Each side of a robot's wrist has a belt pocket under a screwed cover, and the joint between must keep out dust and splashed water. Both faces are flat and share an outline with two half circles of 70 mm radius, centred 160 mm apart. The cover's pocket has the same centres and a radius of 57 mm; the wrist's pocket reaches 3 mm further at the rear. Eight M4 screws pass through: from the front centre, at 33 and 108 mm toward the rear, 63.5 mm to either side, and on 63.5 mm radii at ±45° from ahead about the front centre and ±120° about the rear one. The belts inside shed a little dust, and the gears beside them may leak a little grease. The covers come off for service; 600 joints are made a year.

Sheet rubber seals two flat machined faces without a groove in either. NBR stands the grease. At 600 a year a laser cuts it straight from 0.5 mm sheet, so no die has to be paid for.

The inner edge follows the cover's pocket at 57 mm radius. The outer edge lies at 68 mm, 2 mm inside the joint's outline, so the squeezed rubber doesn't show or catch at the rim. That leaves a band 11 mm wide. At the rear, where the wrist's pocket is longer, 8 mm of it still bears on both faces.

The 4.5 mm screw holes leave 4.25 mm of rubber inside them and 2.25 mm outside, so the wider strip lies between screw and pocket. The screws squeeze the sheet by about a fifth. The pattern is symmetrical about its long axis, so one gasket, turned over, fits either side.

CAD program (FreeCAD, mm):

```python
"""Cover gasket."""

import math
import FreeCAD as App
import Part
from FreeCAD import Vector

FORK_R = 70
FORK_ROUND_X = -160
GASKET_T = 0.5
CLEAR = {3: 3.4, 4: 4.5, 5: 5.5, 6: 6.6, 8: 9, 10: 11, 12: 13.5, 14: 15.5}  # ISO 273, medium


def polar(radius, angle, centre=(0, 0)):
    return centre[0] + radius * math.cos(math.radians(angle)), centre[1] + radius * math.sin(math.radians(angle))


FORK_POCKET_R = 57
COVER_RING_R = 63.5
COVER_SPOTS = [(x, k * COVER_RING_R) for x in (-108, -33) for k in (1, -1)] + [polar(COVER_RING_R, a) for a in (45, -45)] + [polar(COVER_RING_R, a, (FORK_ROUND_X, 0)) for a in (120, -120)]


def stadium(radius, rear=FORK_ROUND_X):
    """A slot's outline of this radius; its front centre is the origin, and its rear one lies toward -x."""
    rear_low, front_low = Vector(rear, -radius, 0), Vector(0, -radius, 0)
    front_high, rear_high = Vector(0, radius, 0), Vector(rear, radius, 0)
    outline = Part.Wire([
        Part.LineSegment(rear_low, front_low).toShape(),
        Part.Arc(front_low, Vector(radius, 0, 0), front_high).toShape(),
        Part.LineSegment(front_high, rear_high).toShape(),
        Part.Arc(rear_high, Vector(rear - radius, 0, 0), rear_low).toShape(),
    ])
    return Part.Face(outline)


gasket = stadium(FORK_R - 2).extrude(Vector(0, 0, GASKET_T))
gasket = gasket.cut(stadium(FORK_POCKET_R).extrude(Vector(0, 0, GASKET_T)))
for x, y in COVER_SPOTS:
    gasket = gasket.cut(Part.makeCylinder(CLEAR[4] / 2, GASKET_T, Vector(x, y, 0)))

result = gasket
Part.show(result)
```
